Design the live inner screen of a 15 kV elbow. It surrounds the cable lug and the bushing's nose, holds the air round them at one voltage, and latches the elbow to the bushing.

Datum: probe axis X crosses cable axis Z.
- Lug: 17 mm across on Z, z 10 to −72, with a flat at x −6. Cable insulation, 17.8 mm or more across, starts within 8 mm below it.
- Probe: 12.7 mm across on X up to x −6; its 9.5 mm stud ends at x 9.5.
- Bushing nose: ends at x −27, 33 mm across, widening by 9 mm over 89. Groove 29 mm across, centred at x −33.
- Earthed rubber outside: 57 mm bore on X, narrowing from x −12 to 44 mm at its closed end, x 23.5; at least 46 mm bore on Z. Keep 6 mm of insulation between.
- Latching and release: 222 to 890 N, repeatedly.
- Yearly need: 50,000.

Semiconducting EPDM shares the lug's voltage and can stretch over the bushing, so one rubber moulding does both jobs. It is injected round a socket core and a cable core.

The cup is 41 mm across and reaches 25 mm over the nose. From x −22 it narrows with the earthed bore, to 29 mm at its closed end, x 16. The sleeve is 30 mm across and runs to z −90, past the start of the cable's insulation. That leaves at least 8 mm to the earthed bores and 7.5 mm at the closed end. The outside is rounded everywhere, since a sharp live edge would concentrate the field, and both rims lift off their bores to lie buried in insulation.

The 16.4 mm bore grips the lug by 0.3 mm a side. The latch ring is 29 mm across and stands 2.3 mm proud, low enough to strip off the core. It has a 32° lead-in and a steeper 44° back. The probe's hole is 13.2 mm, so no rubber is pinched under its shoulder.

CAD program (build123d, mm):

```python
"""Insert."""

from functools import cache
from build123d import *

HEIGHT = 181
CUFF_X = -126
RECESS_L, RECESS_R = 10, 33
SOCKET_L, MOUTH_R, FLOOR_R = 89, 21, 16.5
LOCK_X, LOCK_R, LOCK_LAND, LOCK_LEAD, LOCK_BACK = -33, 14.5, 2, 4, 2.2  # locking ring: a 32 degree lead-in and a 44 degree back
SHOULDER_X = CUFF_X + RECESS_L
FLOOR_X = SHOULDER_X + SOCKET_L
BORE_R, BELL_R, BELL_L = 8.2, 11.7, 5
CUP_X, CUP_R, CUP_END_X, CROWN_X, CROWN_R = -52, 20.5, -22, 16, 14.5
SLEEVE_R, SLEEVE_Z, RIM_LEAD = 15, -90, 2
PROBE_HOLE_R, STUD_HOLE_R, STUD_HOLE_X = 6.6, 5, 10.5
LUG_TOP = 10
SEAT_X = -6


def outline(*corners):
    """A closed figure through corners: (u, v), or (u, v, fillet)."""
    with BuildSketch() as figure:
        with BuildLine():
            Polyline([corner[:2] for corner in corners], close=True)
        make_face()
        for u, v, radius in (corner for corner in corners if len(corner) == 3):
            fillet(figure.vertices().sort_by_distance((u, v, 0))[0], radius)
    return figure.sketch


def spun(axis, *corners):
    """A round body about axis, from the corners (along, radius) of its half section."""
    with BuildPart() as body:
        with BuildSketch(Plane(axis.position, x_dir=axis.direction, z_dir=(0, -1, 0))):
            add(outline(*corners))
        revolve(axis=axis)
    return body.part


def blend(body, other, radius):
    """Joins two bodies with a fillet along the line where they meet."""
    joined = body + other
    return joined.fillet(radius, new_edges(body, other, combined=joined))


def socket_wall(x, outset=0):
    """A corner on the socket's taper."""
    return x, MOUTH_R + (FLOOR_R - MOUTH_R) * (x - SHOULDER_X) / SOCKET_L + outset


@cache
def socket_room():
    """Cuff recess, tapered socket, locking ring, and a clear hole for the probe, so that no rubber is pinched on the lug's seat."""
    front_x, back_x = LOCK_X - LOCK_LAND / 2, LOCK_X + LOCK_LAND / 2
    return spun(Axis.X, (CUFF_X, 0), (CUFF_X, RECESS_R), (SHOULDER_X, RECESS_R, 1.5), (SHOULDER_X, MOUTH_R, 2),
                socket_wall(front_x - LOCK_LEAD), (front_x, LOCK_R, 2), (back_x, LOCK_R, 1.5), socket_wall(back_x + LOCK_BACK),
                (FLOOR_X, FLOOR_R, 2), (FLOOR_X, PROBE_HOLE_R, 1), (SEAT_X + 2, PROBE_HOLE_R), (SEAT_X + 2, STUD_HOLE_R),
                (STUD_HOLE_X, STUD_HOLE_R, 1), (STUD_HOLE_X, 0))


@cache
def cable_room():
    """The cable bore, with a bell mouth; its end stops the lug level with the probe."""
    return spun(Axis.Z, (LUG_TOP, 0), (LUG_TOP, BORE_R, 1), (BELL_L - HEIGHT, BORE_R, 4), (-HEIGHT, BELL_R), (-HEIGHT, 0))


@cache
def insert_body():
    """The outside of the insert: live, so rounded everywhere. Both rims lift off their bores, and lie buried in the insulation."""
    cup = spun(Axis.X, (CUP_X + RIM_LEAD, 0), socket_wall(CUP_X + RIM_LEAD, -0.4), (*socket_wall(CUP_X, 0.5), 0.8), (CUP_X, CUP_R, 1.6),
               (CUP_END_X, CUP_R, 20), (CROWN_X, CROWN_R, 13), (CROWN_X, 0))
    sleeve = spun(Axis.Z, (0, 0), (0, SLEEVE_R), (SLEEVE_Z, SLEEVE_R, 4), (SLEEVE_Z, BORE_R + 1, 2), (SLEEVE_Z + RIM_LEAD, BORE_R - 0.4),
                  (SLEEVE_Z + RIM_LEAD, 0))
    return blend(cup, sleeve, 5)


with BuildPart() as insert:
    add(insert_body())
    add([socket_room(), cable_room()], mode=Mode.SUBTRACT)

result = insert.part
```
